- Slide that lifts a breaker's contact through a spring. A bell crank moves it up and down by 16 mm.
- Heights count from the crank's pin, breaker closed.
- Crank: 12 mm thick, rounded to 12 mm radius about the pin, arm of 45 mm, swinging 10.2° to each side of level. Pin: 10 mm, with 22.7 mm between its head and a 16 mm clip.
- Guide: a steel-backed bush of 32 mm bore in an aluminium block, both from 32 to 52. The plunger must stay free in it at -40 °C.
- Above: a sleeve M25 x 1.5 carries the spring. Its lower end is at 56 and its flange at 80, and it is set by 3 mm either way. A lock nut, 38 mm across and 7 mm high, sits under the flange.
- Below the sleeve hangs a stem's head, 22 mm across, from 47 to 53.
- Load: 2,000 N, with shocks.
- 1,800 a year.

The plunger is a round slide with a fork below and a thread above, turned and milled from C45 and zinc-plated with its fits masked.

Its 31.9 mm diameter leaves 0.1 mm in the bush, since the aluminium block shrinks more than steel in frost. The top is at 70 mm: with the sleeve set 3 mm down, nut and flange just fit above it, and with the breaker open the nut still clears the guide by 2 mm.

The fork's slot is 12.5 mm wide and reaches 21 mm above the pin, room for the tilting crank. The cheeks are 5 mm thick and 22.5 mm across, to suit the pin. The pin's arc strays sideways by 45 x (1 - cos 10.2°) = 0.7 mm, so its holes are slots with 2 mm of extra length. Round holes would jam the slide. But on a slot's flat side the pin bears along a line: 2,000 N on 2 x 5 mm of cheek is 200 N/mm, which presses it with 0.418 x √(200 x 210,000 / 5) = 1,210 N/mm² before any shock, and soft C45 begins to yield there at about 600. As specified, the pin would dent the slots. The cheeks must be induction-hardened to 50 HRC or more before plating, and masked with the fits.

The M25 thread is 20 mm long. The bore goes 30 mm deep and keeps 7 mm below the stem's head.

The model, in FreeCAD:

```python
"""Plunger. z = 0 is the bell crank's pin."""

import FreeCAD as App
import Part
from FreeCAD import Vector


def tap_drill(d, pitch):
    return round(d - pitch, 1)


SIDES = (-1, 1)
PLAY = 0.25  # side play of the crank in the fork, on each side
ARM_W = 12
LINK_T = 5
PIN_D = 10
LINK_IN = ARM_W / 2 + PLAY
LINK_OUT = LINK_IN + LINK_T
PLUNGER_D = 32
PLUNGER_H = 70
FORK_ROOT = 21
FORK_SHOULDER = 13
FORK_SLOT = 2
PLUNGER_FOOT = 11
PLUNGER_BORE_L = 30
PLUNGER_THREAD = 20
SETTING_D = 25
SETTING_PITCH = 1.5


def slot(length, d, depth):
    """A slot along x, centred on the origin, that goes depth each way along y."""
    x, r, y = length / 2, d / 2, -depth
    wire = Part.Wire([
        Part.LineSegment(Vector(-x, y, -r), Vector(x, y, -r)).toShape(),
        Part.Arc(Vector(x, y, -r), Vector(x + r, y, 0), Vector(x, y, r)).toShape(),
        Part.LineSegment(Vector(x, y, r), Vector(-x, y, r)).toShape(),
        Part.Arc(Vector(-x, y, r), Vector(-x - r, y, 0), Vector(-x, y, -r)).toShape(),
    ])
    return Part.Face(wire).extrude(Vector(0, 2 * depth, 0))


# Turned body, both ends chamfered
plunger = Part.makeCylinder((PLUNGER_D - 0.1) / 2, PLUNGER_FOOT + PLUNGER_H, Vector(0, 0, -PLUNGER_FOOT))
plunger = plunger.makeChamfer(0.5, [e for e in plunger.Edges if isinstance(e.Curve, Part.Circle)])

# Threaded bore for the spring's sleeve, with the drill's point at its floor
plunger = plunger.cut(Part.makeCylinder(SETTING_D / 2, PLUNGER_THREAD, Vector(0, 0, PLUNGER_H - PLUNGER_THREAD)))
core, floor = tap_drill(SETTING_D, SETTING_PITCH) / 2, PLUNGER_H - PLUNGER_BORE_L
plunger = plunger.cut(Part.makeCylinder(core, PLUNGER_BORE_L, Vector(0, 0, floor)))
plunger = plunger.cut(Part.makeCone(0, core, 0.36 * core, Vector(0, 0, floor - 0.36 * core)))

# Fork
plunger = plunger.cut(Part.makeBox(PLUNGER_D, 2 * LINK_IN, 2 * FORK_ROOT, Vector(-PLUNGER_D / 2, -LINK_IN, -FORK_ROOT)))
for s in SIDES:
    corner = Vector(-PLUNGER_D / 2, s * (LINK_OUT + 5) - 5, -FORK_SHOULDER)
    plunger = plunger.cut(Part.makeBox(PLUNGER_D, 10, 2 * FORK_SHOULDER, corner))
plunger = plunger.cut(slot(FORK_SLOT, PIN_D, PLUNGER_D))

result = plunger.removeSplitter()
Part.show(result)
```
